Design the shell that supports a patient's upper arm on the deck of an elbow trainer.

- It takes upper arms up to 330 mm in girth, and 100 N resting on it.
- A foam liner, 5 mm thick, is stuck inside.
- A strap, 38 mm wide and 1.5 mm thick, is sewn round a wire loop that stands beside the shell. From there it passes under the shell, up through it on the other side, over the arm and back through the loop. The user must be able to slide it at least 25 mm either way along the arm.
- The deck is flat, 124 mm wide, with four 4.5 mm holes: 53 mm before and behind the shell's centre, 16 mm either side of the middle. Spacers 10 mm across hold the shell 2 mm above it.
- No screw heads under the arm.
- Sweat and daily cleaning; the machine is carried, so mass counts.
- 1,500 a year.

An arm needs a shallow trough, not a full half-pipe: the strap does the holding. I bend one from 3 mm 5052 aluminium, which is light, and powder coat it against sweat.

The flat bottom has a 24 mm wing on each side, raised by 20 degrees. The bends have a 14 mm outside radius, so the liner follows without a crease. The trough is 126 mm long and about 105 mm wide, within the deck.

Each wing has a slot 105 x 5 mm, much longer than the strap is wide. The strap uses one of them; with two, its loop can stand on either side. Travel is then set by the spacers beneath: between them the strap moves 29 mm either way. The outer corners are rounded to 4 mm.

Four holes take M4 studs pressed in flush, so nothing stands up under the foam, and the nuts go on below the deck. With 100 N midway between studs 106 mm apart, the flat alone sees 2,650 / 90 = 29 MPa, which is low for this alloy.

The part in CadQuery (millimetres):

```python
"""Cuff plate. The origin is on the elbow axis: X runs along the arm, with the shell's centre at x = 119, and Z is up, with the deck's top at z = 32."""

from math import cos, radians, sin, tan
import cadquery as cq

PLATE = 3
DECK_Z = 32
CUFF_SPAN, CUFF_FLAT, CUFF_WING, CUFF_ANGLE, CUFF_LIFT = (56, 182), 30, 24, 20, 2
CUFF_Z = DECK_Z + CUFF_LIFT
CUFF_BEND = 14  # radius under the plate
CUFF_SLOT = (105, 14)
CUFF_STUDS = [(x, 16) for x in (66, 172)]
STRAP_SLOT = 5


def polar(r, angle, about=(0, 0)):
    return about[0] + r * cos(radians(angle)), about[1] + r * sin(radians(angle))


tip, middle = polar(CUFF_WING, CUFF_ANGLE, (CUFF_FLAT, CUFF_Z)), sum(CUFF_SPAN) / 2
bend = (CUFF_FLAT - CUFF_BEND * tan(radians(CUFF_ANGLE / 2)), CUFF_Z + CUFF_BEND)
under, over = (
    [polar(r, angle, bend) for angle in (-90, -90 + CUFF_ANGLE / 2, -90 + CUFF_ANGLE)]
    for r in (CUFF_BEND, CUFF_BEND - PLATE)
)

# the far half, with its wing's outer corners rounded
half = (
    cq.Workplane("YZ")
    .workplane(offset=CUFF_SPAN[0])
    .moveTo(0, CUFF_Z)
    .lineTo(*under[0])
    .threePointArc(under[1], under[2])
    .lineTo(*tip)
    .lineTo(*polar(PLATE, CUFF_ANGLE + 90, tip))
    .lineTo(*over[2])
    .threePointArc(over[1], over[0])
    .lineTo(0, CUFF_Z + PLATE)
    .close()
    .extrude(CUFF_SPAN[1] - CUFF_SPAN[0])
    .faces(">Y")
    .edges("not |X")
    .fillet(4)
)

# a strap slot in the wing
wing = cq.Plane(
    origin=(middle, CUFF_FLAT, CUFF_Z),
    xDir=(1, 0, 0),
    normal=(0, -sin(radians(CUFF_ANGLE)), cos(radians(CUFF_ANGLE))),
)
strap_slot = (
    cq.Workplane(wing)
    .center(0, CUFF_SLOT[1])
    .slot2D(CUFF_SLOT[0], STRAP_SLOT)
    .extrude(2 * PLATE)
)

stud_holes = (
    cq.Workplane("XY", origin=(0, 0, CUFF_Z))
    .pushPoints(CUFF_STUDS)
    .circle(4 / 2)
    .extrude(2 * PLATE)
)

result = half.cut(strap_slot).cut(stud_holes).mirror("XZ", union=True)
```
